Finger and thumb push a small door bolt by this piece, which also stops the bolt when it is fully shot. Heights are from the front face of the sliding bar that carries it.

- The bar is 3 mm thick, with a 4.8 mm hole, countersunk at the back to 6.5 mm at 90 degrees. Nothing may stand out behind, as the back passes over supports.
- The stop is the straight edge of a guide, 5.5 mm from the hole's axis when the bolt is shot. It covers heights 0 to 1.8 mm, or 0.5 to 2.3 when the bar is pressed down.
- Loads: 100 N along the travel, 200 N pulled off the bar, 100 N leaned on it.
- Height available: 21 mm.
- It must not loosen in years of use, indoors or under shelter.
- Quantity: 200,000 a year.

A countersunk hole with nothing allowed behind it suits a tenon riveted flush. The tenon is 4.6 mm and fills the hole when set. A 200 N pull shears a ring of π x 4.8 x 0.85 = 12.8 mm², only 16 MPa.

Riveting calls for soft steel without lead, so I use C10C. It also heads well, and at this volume heading from wire in two blows wastes less than turning the whole shape. The neck and the band groove are turned afterwards, and the piece is zinc plated before it is riveted.

The foot is 11 mm across, which puts its rim on the stop at 5.5 mm. It keeps that diameter up to 0.9 mm, so it still meets the guide's edge when the bar is pressed down by 0.5. Above it, a hollow neck narrows to 9.9 mm and leads into a cylindrical grip. The domed end carries five shallow rings. At 15.8 mm tall it gives a finger and thumb enough to hold.

The part in CadQuery (millimetres):

```python
"""Knob."""

import math

import cadquery as cq

BAR_T = 3
RIVET_HOLE, HEAD_D = 4.8, 6.5  # countersunk at the back
KNOB_D, KNOB_H, DOME_H, DOME_EDGE_R = 11, 15.8, 2.6, 0.8
NECK_Z, NECK_R, NECK_DEPTH = 2.9, 4, 0.55
BAND_Z, GROOVE_R, GROOVE_DEPTH = 6.3, 0.5, 0.15
RINGS, RING_STEP = 5, 7.5  # rings on the dome, degrees apart
ROOT_R = 0.2

r, head_h = KNOB_D / 2, (HEAD_D - RIVET_HOLE) / 2
dome_r = (r**2 + DOME_H**2) / (2 * DOME_H)


def on_dome(radius, angle):
    """Profile point at a radius and elevation from the dome's centre."""
    a = math.radians(angle)
    return radius * math.cos(a), KNOB_H - dome_r + radius * math.sin(a)


knob = (
    cq.Workplane("XZ")
    .moveTo(0, -BAR_T)
    .lineTo(HEAD_D / 2, -BAR_T)
    .lineTo(RIVET_HOLE / 2, head_h - BAR_T)
    .lineTo(RIVET_HOLE / 2, 0)
    .lineTo(r, 0)
    .lineTo(r, KNOB_H - DOME_H)
    .threePointArc(on_dome(dome_r, 60), (0, KNOB_H))
    .close()
    .revolve(360, (0, 0, 0), (0, 1, 0))
)
for end, radius in ((">Z", DOME_EDGE_R), ("<Z", ROOT_R)):
    knob = (
        knob.edges("%CIRCLE")
        .filter(lambda e: abs(e.radius() - r) < 1e-6)
        .edges(end)
        .fillet(radius)
    )

grooves = [
    ((r - NECK_DEPTH + NECK_R, NECK_Z), NECK_R),
    ((r - GROOVE_DEPTH + GROOVE_R, BAND_Z), GROOVE_R),
]
for i in range(1, RINGS + 1):
    grooves.append((on_dome(dome_r - GROOVE_DEPTH + GROOVE_R, 90 - i * RING_STEP), GROOVE_R))

for (x, z), radius in grooves:
    knob = knob.cut(
        cq.Workplane("XZ").moveTo(x, z).circle(radius).revolve(360, (0, 0, 0), (0, 1, 0))
    )

result = knob
```
